An ABS wheel hub has to be fixed for good to a hardened steel axle, and ABS creeps under a tight fit. Design the piece that goes between them.

The axle's end is ground to 3.53 mm h6. It enters from the gearbox side and stops 0.5 mm short of the hub's outer face. At the mouth a cone widens the axle to 3.94 mm; it should come to rest there and set the wheel's place.

The hub's boss is 11 mm in diameter and 11 mm long, and is moulded around your part. Both ends should be open to the assembly press, so that its force never passes through plastic.

In service the joint takes 0.56 N m in both directions and 61 N across the axle. It must not work loose in 1,000 running hours. We build 200,000 wheels a year.

Metal on metal holds a press fit for years, so the insert is a metal sleeve with a reamed 3.5 mm H7 bore, 0.03 mm under the axle. Brass is soft enough to go on over hardened steel without seizing, and it machines fast. The sleeve is turned, knurled, grooved, reamed and parted in one chucking.

It runs the full 11 mm of the boss. The press can then bear on its outer end, and the fit gets about 9.4 mm of length. The outside is 6 mm, which leaves a 1.25 mm brass wall and 2.5 mm of plastic around it.

A straight knurl carries the torque into the ABS: 0.56 N m at a 3 mm radius is 187 N, too much to trust to a smooth surface. A groove 1.5 mm wide and 0.4 mm deep at mid-length fills with plastic and stops the hub from sliding off. A 0.3 mm chamfer at the mouth guides the axle and receives its cone.

The model, in OpenSCAD:

```openscad
// Hub insert. The brass sleeve that is moulded into the hub, and takes the axle's press in place of the plastic.

$fn = 96;
eps = 0.01;

LEAD_IN = 0.3;
INSERT_BORE = 3.5;
TYRE_W = 15;
HUB_BOSS_TOP = 3.5;
INSERT_D = 6;
INSERT_LENGTH = HUB_BOSS_TOP + TYRE_W / 2;
INSERT_GROOVE_D = 5.2;
INSERT_GROOVE_W = 1.5;


// A bore with a chamfer at its mouth.
module seat(diameter, mouth, floor, lead_in = LEAD_IN) {
    radius = diameter / 2;
    rotate_extrude()
        polygon([
            [0, floor - eps],
            [radius, floor - eps],
            [radius, mouth - lead_in],
            [radius + lead_in + eps, mouth + eps],
            [0, mouth + eps]
        ]);
}

// The outside of the hub's insert, as (radius, level) about the wheel's middle plane.
module insert_outline() {
    low = -TYRE_W / 2;
    radius = INSERT_D / 2;
    groove = [for (side = [-1, 1]) low + (INSERT_LENGTH + side * INSERT_GROOVE_W) / 2];
    polygon([
        [0, low],
        [radius, low],
        [radius, groove[0]],
        [INSERT_GROOVE_D / 2, groove[0]],
        [INSERT_GROOVE_D / 2, groove[1]],
        [radius, groove[1]],
        [radius, HUB_BOSS_TOP],
        [0, HUB_BOSS_TOP]
    ]);
}

module insert() {
    difference() {
        // The straight knurl that drives the hub, on both sides of the groove, is not modelled: call it out on the drawing
        rotate_extrude() insert_outline();
        seat(INSERT_BORE, HUB_BOSS_TOP, -TYRE_W / 2);
    }
}

insert();
```
